A hydraulic power pack of 19 kg rides inside the swinging arm of a welding positioner. Design the piece that carries it from the arm's cross tube.

Datum: the lower front edge of the tube, in the pack's middle plane.

- The tube is steel, 80 mm square, and rises from the datum. Its corners are rounded to 10 mm; the datum is the edge as if it were sharp. Its walls are closed, so no nut or bolt head can be reached inside it.
- The pack's rear face is flat, 70 mm wide and 110 mm high, centred on the datum's height. It has two M10 threads, 20 mm deep, 22 mm to each side and 24 mm below the datum.
- The pack's centre of mass lies about 75 mm ahead of that face.
- The arm swings between 5° and 44.5° above level.
- The pack must come off for service with ordinary spanners.

40 are needed a year.

The pack's threads lie below the tube, so a plate welded to the tube's front and hanging below it lets the bolts enter from behind. No thread is needed in the bracket.

It is flat S355 bar, 90 x 12 mm, sawn 100 mm long. It reaches 60 mm up the tube, 50 mm of that on the flat of its face, for a long weld, and hangs 40 mm below. The two 11 mm holes lie 24 mm below the tube; an M10 head measures 9 mm from centre to corner, which leaves about 15 mm for a spanner.

The pack's weight makes 19 x 9.81 x 0.075 = 14 Nm. On a section of 90 x 12 mm that is 6.5 MPa, so knocks and transport are covered too. With an M10 x 30 bolt, 12 mm of plate leaves 18 mm in the pack's thread.

Sawing and two drilled holes are all it takes.

CAD program (build123d, mm):

```python
"""Pack bracket. The origin is on the tube's front, 10 mm above the datum; y runs up, z toward the pack."""

from build123d import *

SIDES = (-1, 1)  # of the pack's middle plane
CLEAR = {4: 4.5, 5: 5.5, 6: 6.6, 8: 9, 10: 11, 12: 13.5}
BRACKET_W, BRACKET_H, BRACKET_T, BRACKET_Z = 90, 100, 12, 10
PACK_BOLTS = [(s * 22, -24) for s in SIDES]
UP = (Align.CENTER, Align.CENTER, Align.MIN)

with BuildPart() as part:
    Box(BRACKET_W, BRACKET_H, BRACKET_T, align=UP)
    with Locations(*[(y, z - BRACKET_Z) for y, z in PACK_BOLTS]):
        Hole(CLEAR[10] / 2)

result = part.part
```
